- Needed: 200 a year, for the outer half of a hand-folded drone arm joint.
- Datum: hinge plane on the arm's axis; distances run outward to the motor.
- Inner half: two lugs, 11.1 mm apart and 22 mm over all, from 6.5 mm off the axis, reaching 5.5 mm past the plane. They hold a 5 mm vertical pin in the plane, 11.5 mm off the axis. This half folds on it by 123.5°, until the back of its lug meets the step between theirs, 14 mm inward of the plane; opened, both halves stop face to face.
- A union sleeve draws both halves together with about 4 kN. It has a 38 mm bore to 12, then a right-hand 30° trapezoidal thread of 3 mm pitch, 38.5 mm at the crests and 41.3 at the roots, which must engage from 18 to 27. It must come free in three turns, with dirt about.
- Arm tube: 30 mm outside, begins at 18, side holes at 50.5 and 56.5.
- A spring catch is held there by two M3 screws, its underside 17 mm from the axis.
- Cable liner: D-shaped, 27.2 mm across, flat on the pin's side: 2.3 mm from the axis from 0.5 to 14, then 6.3 mm to 17, with corners 4.3 mm in radius. Its flange, 29.6 mm across, lies from 17 to 18, under the tube's end.
- Load: 196 N upward, 441 mm out.

The sleeve must both align this half and pull it inward, so pilot and thread are turned on one axis, in 7075-T6. The lug is milled afterwards, and the part is anodised.

The pilot is 37.95 mm, 0.05 under the sleeve's bore. The thread is 41 mm over its crests and 9 mm long: three pitches, so three turns free it. Its grooves are cut to 38.2 mm, and 0.3 mm of play on the diameter leaves some room for grit.

The single lug is 11 mm wide. Its pin hole is 5.1 mm, so the pin doesn't hold the faces apart when the sleeve draws them shut. Beside the lug, 22.6 mm are cleared for the other half's lugs, 14 mm deep, which leaves them over 1 mm at 123.5°, where the back of this lug meets the other half's step and stops.

Outboard of the thread the 34 mm socket takes the tube with a bond gap, as far as 60 mm. Even without the tube's help it sees 196 N × 414 mm / 1,488 mm³ = 55 MPa. Two M3 threads in one side hold the catch and pin the tube.

CAD program (build123d, mm):

```python
"""Fold tongue. The hinge plane is z = 0 and outward is -z; the pin lies along x, on the +y side."""

import math
from functools import cache
from build123d import *

LEAD_IN = 0.5
TUBE_D = 30
BOND = 0.1
FOLD_D = 38
PILOT_PLAY = 0.05
FOLD_FLOOR = 17
TONGUE_LENGTH = 60
PILOT_D = FOLD_D - PILOT_PLAY  # the sleeve's bore splints both halves
FOLD_THREAD, FOLD_PITCH, FOLD_THREAD_AT, FOLD_THREAD_END = 41, 3, 18, 27  # a stub trapezoidal thread on the tongue, coarse against dirt
THREAD_FLOOR = 38.2
THREAD_TIP = 1.2
THREAD_ANGLE = 30
TONGUE_SOCKET = 34
TONGUE_HOLE = 5.1
PIN_OFFSET = 11.5
FOLD_ANGLE = 123.5
FOLD_STEP = round((FOLD_D / 2 - PIN_OFFSET) * math.tan(math.radians(FOLD_ANGLE / 2)), 1)
STEP_Y = 2.5
LUG_Y = 6.5
EAR_Y = 9
LUG_REACH = 5.5
FORK_WIDTH = 22
TONGUE = 11
FOLD_BORE, BORE_CORNER, LUG_CORNER, LUG_PLAY = 27.6, 4.5, 2.2, 0.3  # LUG_CORNER acts only on the inner half, whose lugs bear up to 110 MPa from the arm's weight while it folds
CATCH_AT = 47
CATCH_HOLES = (3.5, 9.5)
TONGUE_SCREWS = [CATCH_AT + x for x in CATCH_HOLES]


def half_section(points):
    """The face that is revolved about z, from (diameter, z) pairs."""
    with BuildSketch(Plane.XZ) as face:
        with BuildLine():
            Polyline(*[(d / 2, z) for d, z in points], close=True)
        make_face()
    return face.sketch


def facing(point, way):
    """A place whose z points along way."""
    return Plane(origin=point, z_dir=way).location


def fold_socket(length):
    return [(TUBE_D + BOND + 2 * LEAD_IN, -length), (TUBE_D + BOND, LEAD_IN - length), (TUBE_D + BOND, -FOLD_FLOOR)]


def flatted_disc(d, flat, corner):
    with BuildSketch() as disc:
        Circle(d / 2)
        with Locations((0, flat)):
            Rectangle(d, d, align=(Align.CENTER, Align.MIN), mode=Mode.SUBTRACT)
        fillet([v for v in disc.vertices() if abs(v.Y - flat) < 0.01], corner)
    return disc.sketch


def cable_way(inset=0.0):
    return flatted_disc(FOLD_BORE - 2 * inset, LUG_Y - inset, BORE_CORNER - inset)


TONGUE_OUTSIDE = [(PILOT_D, LUG_REACH), (PILOT_D, -FOLD_THREAD_AT), (FOLD_THREAD, -FOLD_THREAD_AT), (FOLD_THREAD, 1 - FOLD_THREAD_END), (FOLD_THREAD - 2, -FOLD_THREAD_END),
                  (TONGUE_SOCKET, -FOLD_THREAD_END), (TONGUE_SOCKET, LEAD_IN - TONGUE_LENGTH), (TONGUE_SOCKET - 2 * LEAD_IN, -TONGUE_LENGTH)]
TONGUE_LUGS = [(-TONGUE / 2, TONGUE / 2)]
TONGUE_ROOM = FORK_WIDTH + 2 * LUG_PLAY
FLANK = math.tan(math.radians(THREAD_ANGLE / 2))
TONGUE_GROOVE = -FOLD_THREAD_END - FOLD_PITCH
GROOVE_TURNS = 5


def thread_groove(floor, mouth, z):
    """One turn of a right-hand groove, between the diameters of its floor and its mouth; it starts on +x at z and rises."""
    wide = THREAD_TIP + FLANK * abs(mouth - floor)
    section = half_section([(floor, z - THREAD_TIP / 2), (mouth, z - wide / 2), (mouth, z + wide / 2), (floor, z + THREAD_TIP / 2)])
    with BuildPart() as turn:
        with BuildLine() as path:
            Helix(FOLD_PITCH, FOLD_PITCH, floor / 2, center=(0, 0, z))
        sweep(section, path.line, is_frenet=True)
    return turn.part


def lug_plan(lugs):
    with BuildSketch() as plan:
        for x0, x1 in lugs:
            with Locations((x0, LUG_Y)):
                Rectangle(x1 - x0, FOLD_D / 2, align=Align.MIN)
    return plan.sketch


def swing_room(lugs, room):
    """What is cut down beside the lugs. The stop face runs on as two ears, outside the room for the inner half's lugs."""
    with BuildSketch() as plan:
        for y, width in ((EAR_Y, 1.5 * FOLD_D), (STEP_Y, room)):
            with Locations((0, y)):
                Rectangle(width, FOLD_D * 2 / 3 - y, align=(Align.CENTER, Align.MIN))
        add(lug_plan(lugs), mode=Mode.SUBTRACT)
        braces = [v for v in plan.vertices() if abs(v.Y - EAR_Y) < 0.01 and abs(abs(v.X) - lugs[-1][1]) < 0.01]
        if braces:
            fillet(braces, LUG_CORNER)
    return plan.sketch


def fold_half(outside, length, lugs, room, pin_hole, screws):
    with BuildPart() as half:
        revolve(half_section([*outside, *fold_socket(length), (0, -FOLD_FLOOR), (0, LUG_REACH)]), Axis.Z)
        with BuildSketch():  # the stop face
            Circle(FOLD_D)
            add(lug_plan(lugs), mode=Mode.SUBTRACT)
        extrude(amount=LUG_REACH, mode=Mode.SUBTRACT)
        extrude(cable_way(), FOLD_FLOOR, dir=(0, 0, -1), mode=Mode.SUBTRACT)
        extrude(swing_room(lugs, room), FOLD_STEP, dir=(0, 0, -1), mode=Mode.SUBTRACT)
        with Locations(facing((0, PIN_OFFSET, 0), (1, 0, 0))):
            Hole(pin_hole / 2)
        with Locations(*[facing((0, FOLD_D / 2, -z), (0, 1, 0)) for z in screws]):
            Hole(1.5, FOLD_D / 2)
    return half.part


@cache
def make_fold_tongue():
    with BuildPart() as tongue:
        add(fold_half(TONGUE_OUTSIDE, TONGUE_LENGTH, TONGUE_LUGS, TONGUE_ROOM, TONGUE_HOLE, TONGUE_SCREWS))
        for k in range(GROOVE_TURNS):
            add(thread_groove(THREAD_FLOOR, FOLD_THREAD + 1, TONGUE_GROOVE + k * FOLD_PITCH), mode=Mode.SUBTRACT)
    return tongue.part


result = make_fold_tongue()
```
